Please cover a small encoder board behind a servo motor, to keep fingers, loose wires and grease off it. Datum: the flat bearing plate it stands on, and the motor's axis.

- The board is a 32 mm disc with a flat 11.5 mm below the axis. Its outer face stands 15.1 mm off the plate.
- Two screw heads, 13 mm either side of the axis, rise 1.6 mm more.
- A socket, 22 x 4.2 mm, centred 6 mm below the axis, rises to 19.1 mm. Its plug goes in straight from behind with everything in place.
- The plate has two M2 threads, 21.5 mm either side of the axis.
- The motor's own socket begins 14.8 mm below the axis and must stay free.

Air inside reaches about 64 °C. Nothing loads the piece. Yearly number: 2,400.

It is a thin cup with a window and two ears, open on one side. That draws straight out of a simple mould. ABS keeps its shape at 64 °C, and the piece carries no load.

The cup follows the board's outline, flat included, with 0.8 mm play at the plate and a 1.5 mm wall. One degree of draft narrows it upward and still leaves about 0.5 mm round the board. The flat brings the outside to 13.8 mm below the axis, 1 mm clear of the motor's socket.

At 20 mm high, the roof's inside lies 1.8 mm above the screw heads. The encoder socket stands in a window of 23.6 x 5.8 mm and ends 0.9 mm below the roof's outer face, so its plug goes in with the cap on. Ears 2 mm thick take the two M2 screws, and the roof's edge is rounded.

CAD program (CadQuery, mm):

```python
"""Encoder cap."""

import math

import cadquery as cq

DRAFT = 1
ROOT_R = 0.6
CLEAR = {2: 2.4, 3: 3.4, 4: 4.5}
WINDOW_PLAY = 0.8
BOARD_D = 32
BOARD_FLAT = 11.5
HEADER_Z = -6
HEADER_W = 22
HEADER_H = 4.2
CAP_WALL, CAP_H, CAP_PLAY, CAP_EAR_Y, CAP_EAR_D, CAP_EAR_T = 1.5, 20, 0.8, 21.5, 6, 2

CAP_SCREWS = [(s * CAP_EAR_Y, 0) for s in (-1, 1)]


def board_shape(grow):
    """The board's round outline with its flat, grown all round."""
    radius = BOARD_D / 2 + grow
    flat = -BOARD_FLAT - grow
    corner = grow + 0.5
    # centre of the right corner's arc, and where that arc meets the round
    y = flat + corner
    x = math.sqrt((radius - corner) ** 2 - y**2)
    k = radius / (radius - corner)
    return (
        cq.Workplane("XY")
        .moveTo(-x, flat)
        .lineTo(x, flat)
        .tangentArcPoint((k * x, k * y), relative=False)
        .threePointArc((0, radius), (-k * x, k * y))
        .tangentArcPoint((-x, flat), relative=False)
        .close()
    )


cap = board_shape(CAP_PLAY + CAP_WALL).extrude(CAP_H, taper=DRAFT).faces(">Z").edges().fillet(CAP_WALL)

ears = cq.Workplane("XY").slot2D(2 * CAP_EAR_Y + CAP_EAR_D, CAP_EAR_D).extrude(CAP_EAR_T, taper=DRAFT)

cavity = board_shape(CAP_PLAY).extrude(CAP_H - CAP_WALL, taper=DRAFT).faces(">Z").edges().fillet(ROOT_R)

screws = cq.Workplane("XY").pushPoints(CAP_SCREWS).circle(CLEAR[2] / 2).extrude(CAP_EAR_T)

window = (
    cq.Workplane("XY", origin=(0, HEADER_Z, CAP_H - CAP_WALL))
    .rect(HEADER_W + 2 * WINDOW_PLAY, HEADER_H + 2 * WINDOW_PLAY)
    .extrude(CAP_WALL)
    .edges("|Z")
    .fillet(0.8)
)

result = cap.union(ears).cut(cavity).cut(screws).cut(window)
```
